Two high-voltage leads, 2 mm across in FEP and up to 20 kV apart, must be held 11 mm apart, 7.1 mm above the rim of a trough inside an ionizer bar, and must come out by hand for service. The support, of which 6,000 a year are needed, bridges the trough at a pair of notches, 2 mm wide and 1.5 mm deep, in walls that are 17 mm apart inside and 18.9 mm outside; epoxy is later poured to 0.5 mm below the rim, and one support stands over a 14.4 mm winding whose top lies 3 mm below the rim, between flanges 7 mm apart. Above the rim it has 16.8 mm between the legs of the bar's cover, and 14.4 mm of height.

Each lead needs a fixed lane that a hand can still open. I mould a flat comb, 1.8 mm thick, in flame-retardant ABS, because it sits beside high voltage. The seats run through its thickness, so it is moulded lying down without a slide. Both halves are alike, and it fits either way round.

A lead is pressed down a funnel and through a 1.8 mm neck into a 2.2 mm seat. The neck keeps the 2 mm lead in, while the seat leaves it unsqueezed, since FEP creeps under steady pressure.

Ears drop into the notches and set the height. Two feet reach 3 mm below the rim, so 2.5 mm of each is cast into the epoxy. They stand at the sides, where the round winding falls away; a foot across the full width would touch its top.

The comb is 15.6 mm wide above the rim, 0.6 mm clear of each cover leg, and 13.1 mm high, 1.3 mm below the limit.

The part in FreeCAD (millimetres):

```python
"""Wire comb. It bridges the trough, here called the shell, and keeps the plus and the minus lead apart and away from the cover's legs.
x runs across the bar, and y is the height above the bar's lower edge; the trough's rim lies at y = 29.9.

Its ears fill the shell's notches, and its feet are cast into the resin."""

import math

import FreeCAD as App
import Part
from FreeCAD import Vector

COMB_T, COMB_W, COMB_TOP = 1.8, 15.6, 43  # its clips hold the wires
WIRE_D = 2
BUS_RUN, BUS_Y = 37, 5.5  # the run is a height; plus runs at +x, minus at -x
LEAD_NECK, CLIP_PLAY, CLIP_FLARE = 1.8, 0.2, 0.4
NOTCH_H = 1.5
FOOT_H = 3
SHELL_Z = 6.9
SHELL_W = 19.2
SHELL_H = 23
SHELL_WALL = 1.3


def wire_clip(d, neck, run):
    """A round seat for a wire at the height run. The wire is pressed down a funnel and through the neck, and then lies unsqueezed."""
    r = (d + CLIP_PLAY) / 2
    x, z = neck / 2, -COMB_T / 2
    seat_top = run + math.sqrt(r**2 - x**2)
    seat = Part.Arc(Vector(x, seat_top, z), Vector(0, run - r, z), Vector(-x, seat_top, z)).toShape()
    funnel = Part.makePolygon([
        Vector(-x, seat_top, z), Vector(-x, run + r, z), Vector(-x - CLIP_FLARE, COMB_TOP, z),
        Vector(x + CLIP_FLARE, COMB_TOP, z), Vector(x, run + r, z), Vector(x, seat_top, z),
    ])
    return Part.Face(Part.Wire([seat] + funnel.Edges)).extrude(Vector(0, 0, COMB_T))


def comb_clips():
    """The clips of the plus and the minus lead."""
    clip = wire_clip(WIRE_D, LEAD_NECK, BUS_RUN)
    return [clip.translated(Vector(x, 0, 0)) for x in (-BUS_Y, BUS_Y)]


rim, wall = SHELL_Z + SHELL_H, SHELL_W / 2 - SHELL_WALL
ear, foot = rim - NOTCH_H, rim - FOOT_H
half = [(BUS_Y, rim), (BUS_Y, foot), (COMB_W / 2, foot), (wall, ear), (SHELL_W / 2, ear), (SHELL_W / 2, rim),
        (COMB_W / 2, rim), (COMB_W / 2, COMB_TOP)]
outline = half + [(-x, y) for x, y in reversed(half)]
points = [Vector(x, y, -COMB_T / 2) for x, y in outline]
comb = Part.Face(Part.makePolygon(points + points[:1])).extrude(Vector(0, 0, COMB_T))

result = comb.cut(comb_clips())
Part.show(result)
```
